Design the slider that carries a lamp's arm up, down and round a polished 9.9 mm upright. Take the upright's axis, at the slider's mid-length, as datum. On one side a knuckle is brazed on: its neck is 12.4 mm in diameter and ends flat 6.4 mm from the axis, with an upright tenon 10 × 5 mm, 1.3 mm long. At 118° round from it a threaded boss is brazed on, 10.9 mm in diameter, with its inner end 6.0 mm from the axis and an M5 clamp screw pushing 400 N on the upright. The head hangs out to 303 mm, and an abusive push there gives 9.1 N m. Hands grip the slider to move it. 1,200 a year.

The long overhang decides the length. With 0.1 mm of play on the upright, 43 mm of bore lets the far end of the head drop by 0.1 / 43 × 303 = 0.7 mm.

It is turned from C360 brass bar, with a body 18 mm in diameter. Each end has a 23.5 mm collar with two knurled beads, which give the fingers a hold.

Two flat-bottomed seats are milled in, 12.5 and 11 mm wide, leaving 0.1 mm for braze. Both lie deep enough in the round body to be closed all round, so the parts can't wander in the heat. A mortise takes the tenon and keeps the knuckle upright; the tenon ends 0.1 mm short of the bore. A 5.5 mm hole lets the clamp screw through.

The 10.0 mm bore is reamed after brazing, which would otherwise leave it distorted, and has 0.4 mm chamfers.

The part in FreeCAD (millimetres):

```python
"""Sleeve."""

from math import copysign, cos, radians, sin, sqrt
import FreeCAD as App
import Part
from FreeCAD import Vector

BORE = 10  # reamed
SLEEVE_L, SLEEVE_D = 43, 18
COLLAR_D, COLLAR_W, BEAD_W, COLLAR_COVE = 23.5, 7, 1.8, 2.5
KNURL_TEETH, KNURL_W, KNURL_DEPTH, KNURL_SLANT = 60, 0.5, 0.2, 25  # on the collars' beads
BORE_CHAMFER = 0.4
SEAT_X, SEAT_D = 6.4, 12.5  # the knuckle's seat in the sleeve
TENON_L = 10
TENON_W = 5
BOSS_SEAT_X = 6
BOSS_SEAT_D = 11
SCREW_HOLE = 5.5
BRAZE_GAP = 0.1
SCREW_ANGLE = 62


def turned(points):
    """The solid inside a turned outline, about z."""
    edges = []
    start = Vector(points[0][0], 0, points[0][1])
    for p in [*points[1:], points[0]]:
        end = Vector(p[0], 0, p[1])
        if len(p) == 3:
            chord = end - start
            sag = abs(p[2]) - sqrt(p[2] ** 2 - (chord.Length / 2) ** 2)
            side = Vector(chord.z, 0, -chord.x).normalize()
            middle = (start + end) * 0.5 + side * copysign(sag, p[2])
            edges.append(Part.Arc(start, middle, end).toShape())
        else:
            edges.append(Part.LineSegment(start, end).toShape())
        start = end
    return Part.Face(Part.Wire(edges)).revolve(Vector(0, 0, 0), Vector(0, 0, 1), 360)


def collar(z):
    """Two knurled beads with a cove between them."""
    r = COLLAR_D / 2
    return [(r - 0.4, z), (r, z + 0.4, 0.4), (r, z + BEAD_W), (r, z + COLLAR_W - BEAD_W, -COLLAR_COVE), (r, z + COLLAR_W - 0.4), (r - 0.4, z + COLLAR_W, 0.4)]


COLLAR_Z = SLEEVE_L / 2 - COLLAR_W
SLEEVE = [*collar(-SLEEVE_L / 2), (SLEEVE_D / 2, -COLLAR_Z), (SLEEVE_D / 2, COLLAR_Z), *collar(COLLAR_Z)]
CHAMFERED_BORE = [
    (BORE / 2 + BORE_CHAMFER, SLEEVE_L / 2),
    (BORE / 2, SLEEVE_L / 2 - BORE_CHAMFER),
    (BORE / 2, -SLEEVE_L / 2 + BORE_CHAMFER),
    (BORE / 2 + BORE_CHAMFER, -SLEEVE_L / 2),
]
BEADS = [side * (COLLAR_Z + z) for side in (1, -1) for z in (BEAD_W / 2, COLLAR_W - BEAD_W / 2)]
SCREW_WAY = Vector(cos(radians(SCREW_ANGLE)), sin(radians(SCREW_ANGLE)), 0)


sleeve = turned([*SLEEVE, *CHAMFERED_BORE])

for way, d, start in ((Vector(-1, 0, 0), SEAT_D, SEAT_X), (SCREW_WAY, BOSS_SEAT_D, BOSS_SEAT_X), (SCREW_WAY, SCREW_HOLE, 0)):
    sleeve = sleeve.cut(Part.makeCylinder(d / 2, SLEEVE_D, way * start, way))

r = (TENON_W + BRAZE_GAP) / 2
h = (TENON_L - TENON_W) / 2
slot = Part.Wire([
    Part.LineSegment(Vector(0, r, -h), Vector(0, r, h)).toShape(),
    Part.Arc(Vector(0, r, h), Vector(0, 0, h + r), Vector(0, -r, h)).toShape(),
    Part.LineSegment(Vector(0, -r, h), Vector(0, -r, -h)).toShape(),
    Part.Arc(Vector(0, -r, -h), Vector(0, 0, -h - r), Vector(0, r, -h)).toShape(),
])
tenon = Part.Face(slot).extrude(Vector(-SEAT_X, 0, 0))
sleeve = sleeve.cut(tenon)

groove = Part.makeBox(
    2 * KNURL_DEPTH, KNURL_W, 1.5 * BEAD_W, Vector(-KNURL_DEPTH, -KNURL_W / 2, -0.75 * BEAD_W)
).rotated(Vector(0, 0, 0), Vector(1, 0, 0), -KNURL_SLANT)
for z in BEADS:
    tooth = groove.translated(Vector(COLLAR_D / 2, 0, z))
    knurl = Part.makeCompound([
        tooth.rotated(Vector(0, 0, 0), Vector(0, 0, 1), 360 * i / KNURL_TEETH) for i in range(KNURL_TEETH)
    ])
    sleeve = sleeve.cut(knurl)

result = sleeve.removeSplitter()
Part.show(result)
```
